Between a drone's fuselage and its right wing there is a gap of about 55 mm. Its rear part needs a smooth fairing, which must also hold a carbon sleeve of 16 mm diameter that takes the wing's twist. Hard yawing in hover loads the sleeve with 490 N, up or down.

Take the sleeve's axis as datum, running straight out to the side. The wing's root section is a NACA 2513 of 418 mm chord. Its trailing edge is 144 mm aft, its chord line 5.5 mm below the axis, and its end face 185.3 mm from the aircraft's middle. The wing must come off without rubbing. A separate front fairing ends 20 mm ahead of the axis. The fuselage side is about 130 mm from the middle and curved; hull and deck are both there to bond to. It stands in sun and rain. Forty are needed each year.

One piece has to be an outside skin and a bearing bracket, with curved faces on both sides and only its end wall by the wing flat. Sintered nylon makes that without a tool, and it can be sealed and painted.

The outside starts as the wing's own section, 0.6 mm from the panel. It swells towards the fuselage, to a section of 514 mm chord and 17.5% thickness 124 mm from the middle. That blends the surfaces and gives a long bond line on hull and deck. The inner end is cut to the fuselage's curve with room for glue.

The wall is 2.5 mm thick because the sleeve's 490 N leaves through it. A boss of 21 mm diameter and 24 mm length surrounds the sleeve next to the wing, where the load comes in. The pressure in it is 490 / (16 × 24) = 1.3 MPa. The front is left open, where the other fairing is bonded on.

CAD program (build123d, mm):

```python
"""Rear fairing right. The origin is on the wing's chord line in the aircraft's middle: x points to the left, so this part lies at negative x, y aft along the chord, which stands 2 degrees nose up, and z up. The sleeve's axis is at y = 110, z = 5.5."""

import math
from functools import cache
from typing import NamedTuple
from build123d import *

PRINT_WALL = 1.4
GLUE = 0.1
WAIST = 265
FUSELAGE = [(-828, 0, 254, 254, 254, 2), (-820, 25, 235, 272, 255, 2), (-785, 49, 216, 288, 260, 2.2), (-735, 66, 204, 303, WAIST, 2.5),
            (-650, 87, 190, 323, WAIST, 2.7), (-530, 109, 176, 340, WAIST, 2.7), (-380, 124, 163, 352, WAIST, 2.6), (-220, 133, 157, 359, WAIST, 2.5),
            (0, 134, 156, 359, WAIST, 2.5), (230, 125, 161, 349, WAIST, 2.5), (400, 109, 168, 337, WAIST, 2.4), (550, 90, 175, 324, WAIST, 2.2),
            (705, 70, 184, 310, WAIST, 2.1), (895, 51, 197, 296, 255, 2), (1050, 40, 206, 286, 248, 2), (1176, 33, 213, 279, 246, 2)]
NOSE_Y = FUSELAGE[0][0]
NOSE_SEAM = -735
TAIL_SEAM = 705
FULL_ABOVE, DRAFT = 2.2, 0.03
END_RIB = 6


class Foil(NamedTuple):
    nose: float
    chord: float
    thick: float
    camber: float
    edge: float = 0.5  # half the thickness of the trailing edge


SPAR_Y = 30
WING_Z = 242
INCIDENCE = 2
ROOT_X = 185
JOINT_GAP = 0.3
ROOT_FOIL = Foil(-164, 418, 0.13, 0.02)
FAIRING = [(ROOT_X - JOINT_GAP, ROOT_FOIL), (168, Foil(-167, 427, 0.131, 0.02)), (152, Foil(-174, 446, 0.138, 0.02)), (138, Foil(-188, 478, 0.152, 0.02)), (124, Foil(-207, 514, 0.175, 0.02)), (100, Foil(-240, 570, 0.215, 0.02))]
REAR_FAIRING_WALL = 2.5  # it ties the sleeve to hull and deck
FAIRING_SPLIT = 90  # sintered in two lengths and bonded
MAIN_SPAR = (0, 6, 30, 28)
REAR_SPAR = (110, 5.5, 16, 14)
ROOT_LOCK = (-60, 5)
ROOT_PLUG = (56, 7)
TONGUE, TONGUE_PLAY, LOCK_SCREW_X, LOCK_SHOULDER = (14, 4, 22), 0.4, 14, (5, 5)  # tongue: width, thickness, reach; the screw's shoulder seats on it and pins it in its pocket
POWER_PLUG = (40, 16)
CUT = Mode.SUBTRACT
HERE = Location()
ALONG_X = Plane.YZ.location


def block(x0, x1, y0, y1, z0, z1, mode=Mode.ADD, at=HERE):
    with Locations(at * Pos(x0, y0, z0)):
        Box(x1 - x0, y1 - y0, z1 - z0, align=Align.MIN, mode=mode)


def boss(d, z0, z1, spots=((0, 0),), mode=Mode.ADD, at=HERE):
    with Locations(*(at * Pos(x, y, (z0 + z1) / 2) for x, y in spots)):
        Cylinder(d / 2, z1 - z0, mode=mode)


def hole(d, z0, z1, spots=((0, 0),), at=HERE):
    boss(d, z0, z1, spots, CUT, at)


def closed(*edges):
    """Two curves that start together or apart, joined at both ends."""
    a, b = edges
    return Wire([a, *(Edge.make_line(a @ k, b @ k) for k in (1,) if (a @ k - b @ k).length > 1e-6), b, *(Edge.make_line(b @ k, a @ k) for k in (0,) if (a @ k - b @ k).length > 1e-6)])


def smooth(rows, at, key=lambda v: v):
    """The row at a place between rows, on curves that never overshoot."""
    xs = [key(row[0]) for row in rows]
    rates = [[(q - p) / (x1 - x0) for p, q in zip(a[1:], b[1:])] for a, b, x0, x1 in zip(rows, rows[1:], xs, xs[1:])]
    slopes = [rates[0], *([2 * p * q / (p + q) if p * q > 0 else 0 for p, q in zip(a, b)] for a, b in zip(rates, rates[1:])), rates[-1]]
    k = max(0, min(len(rows) - 2, sum(x <= key(at) for x in xs) - 1))
    h = xs[k + 1] - xs[k]
    t = (key(at) - xs[k]) / h
    return [(1 + 2 * t) * (1 - t) ** 2 * a + t * (1 - t) ** 2 * h * p + t * t * (3 - 2 * t) * b + t * t * (t - 1) * h * q for a, b, p, q in zip(rows[k][1:], rows[k + 1][1:], slopes[k], slopes[k + 1])]


def steps(start, end, count):
    return [start + (end - start) * k / count for k in range(count + 1)]


def arch_point(wide, high, full, angle, draft):
    r = (abs(math.cos(angle)) ** full + abs(math.sin(angle)) ** full) ** (-1 / full)
    rise = high * r * math.sin(angle)
    return Vector((wide - draft * abs(rise)) * r * math.cos(angle), rise)


def arch(wide, high, mid, full, draft=0.0, rim=0.0):
    """Half a section from side to side, above its widest line or, with a negative height, below it."""
    points = [arch_point(wide, high, full, a, draft) + Vector(0, mid) for a in steps(0, math.pi, 16)]
    for k in (0, -1):
        points[k] += Vector(0, math.copysign(rim, high))
    return Edge.make_spline(points, [Vector(-draft * abs(high), way * high) * (math.pi / 16) for way in (1, -1)], parameters=list(range(17)), scale=False)


def across(y):
    return Plane.XZ.offset(-y)


def station(y):
    return smooth(FUSELAGE, y, lambda v: math.sqrt(max(v - NOSE_Y, 0)))


def girth_sizes(y, side, inset):
    row = station(y)
    lean = [math.hypot(1, (b - a) * 5) for a, b in zip(station(y - 0.1), station(y + 0.1))]
    k = 2 if side > 0 else 1
    return row[0] - inset * lean[0], row[k] - row[3] - side * inset * lean[k], row[3], min(row[4], FULL_ABOVE) if side > 0 else row[4]


def girth(y, side, inset=0.0, rim=0.0):
    return arch(*girth_sizes(y, side, inset), DRAFT, rim)


def stations(y0, y1):
    ends = [math.sqrt(y - NOSE_Y) for y in (y0, y1)]
    return [NOSE_Y + s * s for s in steps(*ends, max(2, math.ceil((ends[1] - ends[0]) / 0.9)))]


@cache
def fuselage(y0, y1, inset=0.0):
    return Solid.make_loft([across(y) * closed(girth(y, 1, inset), girth(y, -1, inset)) for y in stations(y0, y1)])


def foil_height(foil, u, side):
    half = 5 * foil.thick * (0.2969 * math.sqrt(u) - 0.126 * u - 0.3516 * u**2 + 0.2843 * u**3 - 0.1036 * u**4)
    return foil.chord * (side * half + 4 * foil.camber * u * (1 - u)) + side * foil.edge * u


def height(foil, y, side):
    """The upper or lower surface at y; side 0 is the mean line."""
    return foil_height(foil, (y - foil.nose) / foil.chord, side)


def foil_point(foil, s, side, inset):
    a, b = max(s - 1e-5, 0) ** 2, (s + 1e-5) ** 2
    way = Vector((b - a) * foil.chord, foil_height(foil, b, side) - foil_height(foil, a, side)).normalized() if s else Vector(0, side)
    return Vector(foil.nose + s * s * foil.chord, foil_height(foil, s * s, side)) + Vector(way.Y, -way.X) * side * inset


def last(holds):
    low, high = 0.55, 1.0
    for _ in range(24):
        low, high = ((low + high) / 2, high) if holds((low + high) / 2) else (low, (low + high) / 2)
    return low


def section(foil, inset=0.0, edge=0.9, start=0.0, count=14):
    """The whole section, cut off where the trailing edge is as thin as edge."""
    end = last(lambda s: foil_point(foil, s, 1, inset).Y - foil_point(foil, s, -1, inset).Y > edge)
    return closed(*(Edge.make_spline([foil_point(foil, s, side, inset) for s in steps(start, end, count)], parameters=list(range(count + 1))) for side in (1, -1)))


WING = Pos(0, SPAR_Y, WING_Z) * Rot(-INCIDENCE, 0, 0)
HULL_ENDS = (NOSE_SEAM, TAIL_SEAM)


def root_fairing(front):
    def body(inset, rows):
        return Solid.make_loft([Plane.YZ.offset(x) * section(foil, inset, 1.2) for x, foil in rows])
    face = FAIRING[0][0]
    with BuildPart() as fairing:
        add(body(0, FAIRING))
        add(body(PRINT_WALL if front else REAR_FAIRING_WALL, [(face - 3, ROOT_FOIL), *FAIRING[1:-1], (FAIRING[-1][0] - 1, FAIRING[-1][1])]), mode=CUT)
        block(0, ROOT_X, *((FAIRING_SPLIT, 400) if front else (-300, FAIRING_SPLIT + GLUE)), -100, 100, CUT)
        y, z, d, _ = MAIN_SPAR if front else REAR_SPAR
        boss(d + 5, face - 25, face - 1, [(y, z)], at=ALONG_X)
        hole(d + 2 * GLUE, 100, ROOT_X, [(y, z)], ALONG_X)
        if front:
            lock_boss(Pos(ROOT_X, *ROOT_LOCK), -JOINT_GAP, height(ROOT_FOIL, ROOT_LOCK[0], -1) - ROOT_LOCK[1] + 0.7)
            plug_hole(POWER_PLUG, Pos(ROOT_X, *ROOT_PLUG))
        add(WING.inverse() * fuselage(*HULL_ENDS, -0.15), mode=CUT)
    return fairing.part


def lock_boss(at, face, low, wall=1.0):
    """Takes a panel's tongue in a blind pocket with a flared mouth; the screw comes from below."""
    (width, thick, reach), play, seat_z = TONGUE, TONGUE_PLAY, -TONGUE[1] / 2 - LOCK_SHOULDER[1]
    block(-reach - 3, face - wall, -width / 2 - 3, width / 2 + 3, seat_z, thick / 2 + 3, at=at)
    boss(12, low, seat_z + 1, [(-LOCK_SCREW_X, 0)], at=at)
    block(-reach - 1, 1, -width / 2 - play, width / 2 + play, -thick / 2 - play, thick / 2 + play, CUT, at)
    with BuildSketch(Plane(at * Pos(face, 0) * ALONG_X)) as mouth:
        Rectangle(width + 2 * play + 2, thick + 2 * play + 2)
    extrude(mouth.sketch, -1.5, taper=45, mode=CUT)
    hole(LOCK_SHOULDER[0] + 0.5, seat_z - 1, thick / 2 + 1.8, [(-LOCK_SCREW_X, 0)], at)
    hole(9, -30, seat_z, [(-LOCK_SCREW_X, 0)], at)


def plug_hole(size, at):
    """The wall is as thick here as an end rib, so that the flange bears on it."""
    block(-JOINT_GAP - END_RIB, -JOINT_GAP - 1, -size[0] / 2 - 4, size[0] / 2 + 4, -size[1] / 2 - 2, size[1] / 2 + 2, at=at)
    block(-8, 1, -size[0] / 2 - GLUE, size[0] / 2 + GLUE, -size[1] / 2 - GLUE, size[1] / 2 + GLUE, CUT, at)


def right_hand(left):
    with BuildPart() as right:
        add(mirror(left, Plane.YZ, mode=Mode.PRIVATE))
    return right.part


@cache
def make_rear_fairing_left():
    return root_fairing(False)


@cache
def make_rear_fairing_right():
    return right_hand(make_rear_fairing_left())


result = make_rear_fairing_right()
```
